Cool a drone's motor controller that loses up to 17 W in short bursts, in air at up to 35 °C. The whole path from transistors to air should be near 5 K/W. The controller lies in a shallow box, with vents in both long sides through which propeller wash blows across the board.

Take the board's middle as datum. A soft thermal pad, 11 mm along the board and 19 mm across, covers the transistors, centred 9 mm to one side. Its top is 2 mm above the board, and the box's lid is 4.9 mm above that. Elsewhere on the board, parts stand up to 1.8 mm high and mustn't be touched. Fingers on the lid leave 19.2 mm clear across the board, and capacitor wires begin about 16 mm to either side. The lid will hold the sink down. Quantity: 12,000 a year.

Air crosses the board from vent to vent, so the fins must run that way too. That makes the section constant, and a 6063 extrusion sawn to 19 mm gives the whole shape in one cut. The length matches the pad and passes between the lid's fingers.

Twelve fins, 1 mm thick at 2.3 mm pitch, make the sink 26.3 mm wide. That is over twice the pad's width, which buys surface that the low headroom denies. The fins reach the full 4.9 mm, so the lid bears on their tips and presses the base onto the pad.

A flat base would hang only 0.2 mm above the tallest parts. I step it up by 0.8 mm beside the pad, which gives 1 mm of clearance. The step only begins 1.45 mm from the pad's edge, though. Under that strip the gap is still 0.2 mm, which is too little. The step must move 1.45 mm, to the pad's edge, and the floor of the channel above it must rise by 0.8 mm to stay 1 mm thick. The base stays 1 mm thick on both levels. Fins are 3.9 mm tall over the pad and 3.1 mm over the step. Black anodising protects the surface. The 5 K/W depends on the wash and has to be tested.

The part in build123d (millimetres):

```python
"""Heat sink."""

from functools import cache
from build123d import *

BOX_DEPTH = 13.1
ESC_T = 2
ESC_Z = 4.2
GAP_PAD = (11, 19, 2)
FINS = 12
FIN_T = 1
FIN_PITCH = 2.3
SINK_BASE = 1
SINK_Z = ESC_Z + ESC_T + GAP_PAD[2]
SINK_RELIEF = 0.8                   # beside the pad the base steps up, clear of the board's chips and capacitors


def sink_section():
    """Across the fins, as (x, z) round the outline"""
    high, fins = round(BOX_DEPTH - SINK_Z, 2), [(k - (FINS - 1) / 2) * FIN_PITCH for k in range(FINS)]
    comb = [(round(x + dx, 2), z) for x in fins for dx, z in ((-FIN_T / 2, SINK_BASE), (-FIN_T / 2, high), (FIN_T / 2, high), (FIN_T / 2, SINK_BASE))]
    step = round(fins[FINS // 2] - FIN_T / 2, 2)
    comb = [(x, z + SINK_RELIEF if x <= step and z < high else z) for x, z in comb]
    return [(comb[0][0], SINK_RELIEF), *comb[1:-1], (comb[-1][0], 0), (step, 0), (step, SINK_RELIEF)]


@cache
def make_heat_sink():
    """The lid bears on its fins and keeps it on the gap pad.

    z = 0 is the pad's top. The origin lies 1.4 mm from the board's middle, toward the pad, which is on the +x side.
    """
    with BuildPart() as sink:
        with BuildSketch(Plane.XZ):
            Polygon(*sink_section()[::-1], align=None)
        extrude(amount=GAP_PAD[1] / 2, both=True)
    return sink.part


result = make_heat_sink()
```
